We need a cover for the assembly opening in the underside of a robot arm's cast base. It keeps dirt and splashed water away from the cables and is taken off only for service.

The opening is Ø200. Around it is a flat seat in a Ø244 recess, and the seat lies 9 mm above the plane of the feet, which stand on a flat steel stand. Eight M5 threads sit in the seat on a Ø222 circle, evenly spaced. Their screws have heads 5 mm high. A rubber seal, 1.2 mm thick when squeezed, lies between seat and cover.

Nothing may touch the stand. The cover carries no load but the seal's pressure. 300 a year.

Height decides this part. Of the 9 mm above the stand, the seal takes 1.2 and the screw heads 5, which leaves 2.8 mm. I use 2 mm sheet, so the heads clear the stand by 0.8 mm; 3 mm sheet would put them 0.2 mm below the feet.

The cover is a flat disc of Ø240. It drops into the Ø244 recess with 2 mm all round and gives the seal a land 20 mm wide outside the Ø200 opening. Eight Ø5.5 holes on the Ø222 circle fall near the middle of that land.

With no load to carry, plain DC01 steel is enough. It is laser cut, which needs no tool at 300 a year, and then zinc plated against the damp under the base.

The model, in CadQuery:

```python
"""Hatch cover. Its underside is on z = 0; fitted, that face lies 5.8 mm above the plane of the feet."""

import cadquery as cq

CLEAR = {3: 3.4, 4: 4.5, 5: 5.5, 6: 6.6, 8: 9, 10: 11, 12: 13.5, 14: 15.5}

HATCH_COVER = 240
HATCH_CIRCLE = 222
HATCH_THICK = 2

result = (
    cq.Workplane("XY")
    .circle(HATCH_COVER / 2)
    .extrude(HATCH_THICK)
    .faces(">Z")
    .workplane(origin=(0, 0, HATCH_THICK))
    .polarArray(HATCH_CIRCLE / 2, 22.5, 360, 8)
    .hole(CLEAR[5])
)
```
